A spraying drone's rear tub holds cables and hoses beside a drop-in battery. It needs a lid that a mechanic can remove. x runs rearward, z up from the tub's top.
- Tub rim, half-widths: 118 mm from x = 65 to 112, 136 at 145, 111 at 201, 88 at 208, 34 at 256. Walls are 2.5 mm thick. Foam on the rim, 3 mm thick, is to be squeezed to 2.
- The battery well stays open: up to x = 199, y = ±36.
- M3 threads: (85, ±43.5), (231, ±36), (197, ±93), (90, ±109).
- A power socket at (220, 0) passes a rubber boot that snaps into a 15 x 26 mm opening in a 2 mm panel with its top at z = 22.
- On each side, a loop of cable and one of hose, both with round tops, stand at x = 86 to 145: the cable at y = 52 to 62, up to z = 43, and the hose at y = 60 to 69, up to z = 39.
- The tank ahead lifts straight up; its rear face leans from x = 63.5 at z = 2 to 71 at z = 78, both at y = 0. To the sides it falls back from the lid, by 2.5 mm at y = ±105.
- Sun, pesticide, daily hosing. 2,000 a year.

The lid seals only if the foam is squeezed evenly. So eight screw bosses run down to the tub's top, 2 mm below the lid's rim: the screws tighten against solid plastic and leave the foam at 2 mm. Six tapered tongues reach inside the tub's walls, with 0.5 mm of play at the tub's top, and guide the lid into place. The screws, with 0.2 mm of play in their holes, centre it.

The screw holes open inside the line of the foam: under dry heads, hosed water would creep in and run down past the screws into the tub. So each head is bedded in non-setting sealant, which stays soft and lets the screws out again. It is a kind without solvent, since solvents can crack ASA under a tight screw. The mechanic wipes off the old sealant and lays a fresh ring under all eight heads whenever the lid is fitted.

It is moulded in ASA, which stands sun, with 2 mm walls and the parting along the rim. Inside corners have R 0.6; more would sink at the crisp outer ridges.

Two hollow ridges cover the loops. They are 70 mm high in front and fall to 49 mm at the rear. Between them a channel 96 mm wide leaves the battery free to grip, and its floor at z = 22 carries the boot's opening. The channel's sides lean by 4 degrees, so they leave the mould easily. The front face leans like the tank and stays at least 2.7 mm clear of it; the rim below, nearly upright up to z = 11, stays 1.6 mm clear.

The model, in build123d:

```python
"""Rear cover."""

import functools
import math
from build123d import *

DRAFT = 0.75
SLIDE_DRAFT = 0.55
SIDES = (-1, 1)
CLEAR_M3 = 3.4
BOSS_D = 8
TUB_END = 65
TUB_HALF = 118
WALL = 2.5
TAIL = 256
TAIL_HALF = 34
TAIL_RISE = 208
REAR_HALF = [(TUB_END, -TUB_HALF), (112, -TUB_HALF), (145, -136), (201, -111), (TAIL_RISE, -88), (TAIL, -TAIL_HALF)]
WELL_REAR = 199
WELL_HALF = 36
BEAM_COVER_SCREW = (90, 109)
COVER_WALL = 2
GASKET = 2
COVER_COVE, CREASE_LONG = 0.6, 65  # inside corners, and outer creases from this length on, are round; a larger radius would sink at the crisp ridges
HUMP_FRONT, HUMP_REAR, SHOULDER_FRONT, SHOULDER_REAR = (72, -57, 70), (212, -52, 49), (68, -101, 28), (202, -83, 21)
REAR_LIP, REAR_WING, REAR_DECK, DECK_END, CHANNEL_HALF = 7, 11, 22, 240, 48
SCOOP = [(70, -57.5, 69), (70, -88, 34), (184, -62, 35), (201, -53.5, 48.5), (70, -96, 33), (196, -68, 33)]
WING_SCREW, DECK_SCREWS = (197, 93), [(85, 43.5), (231, 36)]
POWER_X = 220
POWER_SIZE = (11, 22)
BOOT_WAIST = 2
BATTERY_X = 136


def tan(angle):
    return math.tan(math.radians(angle))


def sin(angle):
    return math.sin(math.radians(angle))


def cos(angle):
    return math.cos(math.radians(angle))


def both_sides(points):
    return [(x, side * y) for x, y in points for side in SIDES]


def closed(half):
    """An outline from its left half."""
    return [*half, *((x, -y) for x, y in reversed(half) if y)]


def offset_outline(outline, by):
    """The outline with every side moved inward."""
    turn = math.copysign(1, sum(a[0] * b[1] - b[0] * a[1] for a, b in zip(outline, [*outline[1:], outline[0]])))
    moved = []
    for a, b, c in zip([outline[-1], *outline[:-1]], outline, [*outline[1:], outline[0]]):
        m, n = (Vector(p[1] - q[1], q[0] - p[0]).normalized() * turn for p, q in ((a, b), (b, c)))
        moved.append(tuple(Vector(*b) + (m + n) * (by / (1 + m.dot(n))))[:2])
    return moved


def solid_of(rings):
    solid = Solid(Shell([Face(Wire.make_polygon(ring)) for ring in rings]))
    return solid if solid.volume > 0 else Solid(solid.wrapped.Reversed())


def drafted(outline, start, end, draft=DRAFT, inset=0.0):
    """A flat-sided prism from z = start to z = end, which narrows on its way by the draft."""
    a = [(*p, start) for p in offset_outline(outline, inset)]
    b = [(*p, end) for p in offset_outline(outline, inset + abs(end - start) * tan(draft))]
    return solid_of([a, b, *([a[k - 1], a[k], b[k], b[k - 1]] for k in range(len(a)))])


def rectangle(x0, x1, y0, y1):
    return [(x0, y0), (x1, y0), (x1, y1), (x0, y1)]


def octagon(flats):
    return [(flats / 2 / cos(22.5) * cos(a), flats / 2 / cos(22.5) * sin(a)) for a in (22.5 + 45 * k for k in range(8))]


def post(at, d, start, end, draft=DRAFT):
    """A round boss or core pin of diameter d at z = end, wider toward z = start by the draft."""
    plane, high = Plane((*at, start), z_dir=(0, 0, end - start)), abs(end - start)
    return Solid.make_cone(d / 2 + high * tan(draft), d / 2, high, plane) if draft else Solid.make_cylinder(d / 2, high, plane)


def pillar(at, flats, start, end, draft=DRAFT):
    """An eight-sided boss or core, so wide at z = end and wider toward z = start."""
    return drafted([(at[0] + x, at[1] + y) for x, y in octagon(flats)], end, start, -draft)


def facets(inside, *corners):
    """The plane through each three corners and its twin on the other side, as (outward normal, distance)."""
    planes = []
    for side in (1, -1):
        for three in corners:
            a, b, c = (Vector(x, side * y, z) for x, y, z in three)
            normal = (b - a).cross(c - a).normalized()
            normal *= math.copysign(1, normal.dot(a - Vector(inside)))
            if all((normal - n).length > 1e-9 for n, _ in planes):
                planes.append((normal, normal.dot(a)))
    return planes


def level(z):
    return (0, 0, z), (1, 0, z), (0, 1, z)


def across(a, b):
    """The plane through two points (x, z) that runs straight across the body."""
    return (a[0], 0, a[1]), (b[0], 0, b[1]), (a[0], 1, a[1])


def faceted(planes, inset=0.0):
    """The convex body inside the planes."""
    rings = []
    for normal, distance in planes:
        plane = Plane(normal * (distance - inset), z_dir=normal)
        ring = [plane.from_local_coords((*p, 0)) for p in rectangle(-2000, 2000, -2000, 2000)]
        for other, limit in planes:
            if other is not normal:
                beyond, kept = [other.dot(p) - limit + inset for p in ring], []
                for k, p in enumerate(ring):
                    if min(beyond[k - 1], beyond[k]) < -1e-7 and max(beyond[k - 1], beyond[k]) > 1e-7:
                        kept.append(p + (ring[k - 1] - p) * (beyond[k] / (beyond[k] - beyond[k - 1])))
                    if beyond[k] <= 1e-7:
                        kept.append(p)
                ring = kept
        if len(ring) > 2:
            rings.append(ring)
    return solid_of(rings)


def coved(core, radius):
    """Grows a core that is drawn undersize by the radius. Its edges, which are the moulding's inside corners, come out round."""
    return [solid.offset_3d([], radius, kind=Kind.ARC) for solid in core.solids()]


def point(place, x=0.0, y=0.0, z=0.0):
    return tuple((place * Pos(x, y, z)).position)


REAR_OUTLINE = closed(REAR_HALF)
PILOT_PLAY = 0.3


def pilots(spots, hood):
    """Tapered tongues that find the inside of the tub's walls. Each spot is a point on a wall's outer edge, and the way inward."""
    start, tongues = WALL + PILOT_PLAY, []
    for x, y, turn in spots:
        rib = drafted(rectangle(1, start + 3, -0.9, 0.9), GASKET + 0.6, 30, -SLIDE_DRAFT).fuse(drafted(rectangle(start, start + 3, -0.9, 0.9), GASKET + 0.6, -4, 4))
        for side in SIDES:
            place = Pos(x, side * y) * Rot(0, 0, side * turn)
            tongues.append(rib.moved(place) & hood.fuse(post(point(place, start + 1.5)[:2], 5, -5, GASKET + 0.8, 0)))
    return tongues


@functools.cache
def rear_hood(inset=0.0):
    """The rear cover as a solid that runs on below its rim."""
    a, b = (TAIL_RISE - 1, -86, REAR_LIP), (TAIL - 2, 1 - TAIL_HALF, REAR_LIP)
    back = facets((150, 0, 20), across((TUB_END + 0.2, 0), HUMP_FRONT[::2]), across(HUMP_FRONT[::2], HUMP_REAR[::2]), (HUMP_FRONT, HUMP_REAR, SHOULDER_FRONT),
                  (SHOULDER_FRONT, SHOULDER_REAR, (67, -107, REAR_WING)), (a, b, HUMP_REAR), across((DECK_END, REAR_DECK), b[::2]), level(-10))
    top, foot, foot_rear, top_rear, ledge, ledge_rear = SCOOP
    scoop = [(n, d) for n, d in facets((130, -120, 70), (top, foot, top_rear), (foot, foot_rear, ledge), (foot_rear, top_rear, ledge_rear))[:3]]
    scoop += [(Vector(-1, 0, 0), -40), (Vector(0, 0, 1), 100), (Vector(0, -1, 0), 150)]
    with BuildPart() as hood:
        add(faceted(back, inset))
        add([faceted(scoop, -inset), faceted(scoop, -inset).mirror(Plane.XZ)], mode=Mode.SUBTRACT)
        add(drafted(rectangle(0, 300, -CHANNEL_HALF - inset, CHANNEL_HALF + inset), REAR_DECK - inset, 100, -4), mode=Mode.SUBTRACT)
        add(drafted(rectangle(0, 300, -150, 150), -10, REAR_LIP - inset))
        wing = [(0, -TUB_HALF), *REAR_HALF[1:5]]
        add(drafted(closed(wing), REAR_LIP - inset, REAR_WING - inset, 62, 0.8 + inset / 4))
        add(drafted(REAR_OUTLINE, -10, 100, inset=inset - 0.15), mode=Mode.INTERSECT)
        add(drafted(rectangle(0, WELL_REAR, -WELL_HALF, WELL_HALF), -12, 40, -DRAFT, -inset), mode=Mode.SUBTRACT)
    return hood.part


WING_SEAT = 9

# The screw holes open inside the foam's line, so all eight heads are bedded in solvent-free, non-setting sealant, which isn't drawn
sunk = both_sides([BEAM_COVER_SCREW, WING_SCREW])
with BuildPart() as cover:
    add(rear_hood())
    fillet(cover.edges().filter_by(lambda edge: edge.length > CREASE_LONG and edge.is_interior), COVER_COVE)
    add(coved(rear_hood(COVER_WALL + COVER_COVE), COVER_COVE), mode=Mode.SUBTRACT)
    split(bisect_by=Plane.XY.offset(GASKET))
    add([pillar(p, BOSS_D + 0.6, 30, WING_SEAT - 2) & rear_hood(1) for p in sunk])
    add([pillar(p, 6.2, WING_SEAT - 1, 0) for p in sunk] + [pillar(p, 6.2, REAR_DECK - 1, 0) for p in both_sides(DECK_SCREWS)])
    add(pilots([(TAIL, 22, 180), (WELL_REAR, 28, 0), (BATTERY_X, WELL_HALF, 90)], rear_hood(1)))
    add([post(p, 6.2, 40, WING_SEAT) for p in sunk], mode=Mode.SUBTRACT)
    for spots, seat in ((sunk, WING_SEAT), (both_sides(DECK_SCREWS), REAR_DECK)):
        add([core for p in spots for core in (post(p, CLEAR_M3, seat - 3, seat + 0.5, 0), pillar(p, CLEAR_M3 + 0.1, -1, seat - 2, SLIDE_DRAFT))], mode=Mode.SUBTRACT)
    with BuildSketch(Plane.XY.offset(REAR_DECK + 0.5)):
        with Locations((POWER_X, 0)):
            RectangleRounded(*(size + 2 * BOOT_WAIST for size in POWER_SIZE), 3)
    extrude(amount=-5, mode=Mode.SUBTRACT)

result = cover.part
```
